Fitters shorten the stroke of an air slide by moving a stop along each of its two guide shafts. Design that stop; we need 4,000 a year.

The shaft is 12 mm, hardened and chromed, and must not be marked. It ends 13 mm behind the face where the stop backs a urethane ring 28 mm in diameter. The shaft's axis is 17 mm above a base plate, and the second shaft lies 52 mm to the side. A hex key must reach the stop from above.

Air pushes with 314 N at most, and with uneven setting one stop takes all of it, ten times a minute, with a light blow. It must not creep. It has to come off over the shaft's end for repairs.

A set screw would mark the shaft, so the stop is a one-piece clamp ring: turned from free-cutting steel, then drilled, tapped and slit in one set-up, and blackened. It is 28 mm across, to back the urethane ring almost to its edge, and 11 mm wide, which the shaft's end allows.

A 0.8 mm slit opens one side and runs on past the bore into the far wall. The 3.5 mm left there acts as a hinge. One M4 screw of class 12.9 crosses the slit 10 mm from the centre; class 8.8 would yield at the torque used here. At 4 N m it pulls with about 4 / (0.2 × 0.004) = 5 kN. The lever about the middle of the hinge makes that 5 × 22.25 / 12.25 = 9.1 kN on the shaft. At 0.1 friction on both sides it holds about 1.8 kN, less what bends the hinge, against 314 N.

A shallow groove marks the face that was turned true.

The model, in build123d:

```python
"""Stop collar. Centred on its origin; the slit opens toward +x, and the screw goes in from +y."""

from build123d import *

EDGE = 0.3
SHAFT_D = 12
COLLAR_D, COLLAR_W, COLLAR_CHAMFER = 28, 11, 0.7
COLLAR_SLIT, COLLAR_RELIEF = 0.8, 10.5  # the slit runs on into the far wall, to make a hinge
COLLAR_SCREW_AT, COLLAR_SEAT, COLLAR_CBORE = 10, 3.8, 7.6
M4 = 4
M4_CLEAR = 4.5
MARK_D, MARK_TOOL, MARK_DEPTH = 20.5, 1, 0.3  # a groove marks the collar's true face
UP = (Align.CENTER, Align.CENTER, Align.MIN)

with BuildPart() as collar:
    Cylinder(COLLAR_D / 2, COLLAR_W)
    chamfer(collar.edges().filter_by(GeomType.CIRCLE), COLLAR_CHAMFER)
    Hole(SHAFT_D / 2)
    chamfer(collar.edges().filter_by(GeomType.CIRCLE).sort_by(SortBy.RADIUS)[:2], EDGE)
    with Locations((0, 0, COLLAR_W / 2 + MARK_TOOL / 2 - MARK_DEPTH)):
        Torus(MARK_D / 2, MARK_TOOL / 2, mode=Mode.SUBTRACT)
    with Locations(Plane((COLLAR_SCREW_AT, 0, 0), z_dir=(0, 1, 0))):
        Hole(M4 / 2)
        Cylinder(M4_CLEAR / 2, COLLAR_D, align=UP, mode=Mode.SUBTRACT)
        with Locations((0, 0, COLLAR_SEAT)):
            Cylinder(COLLAR_CBORE / 2, COLLAR_D, align=UP, mode=Mode.SUBTRACT)
    with Locations((-COLLAR_RELIEF, 0, 0)):
        Box(COLLAR_D, COLLAR_SLIT, COLLAR_W, align=(Align.MIN, Align.CENTER, Align.CENTER), mode=Mode.SUBTRACT)

result = collar.part
```
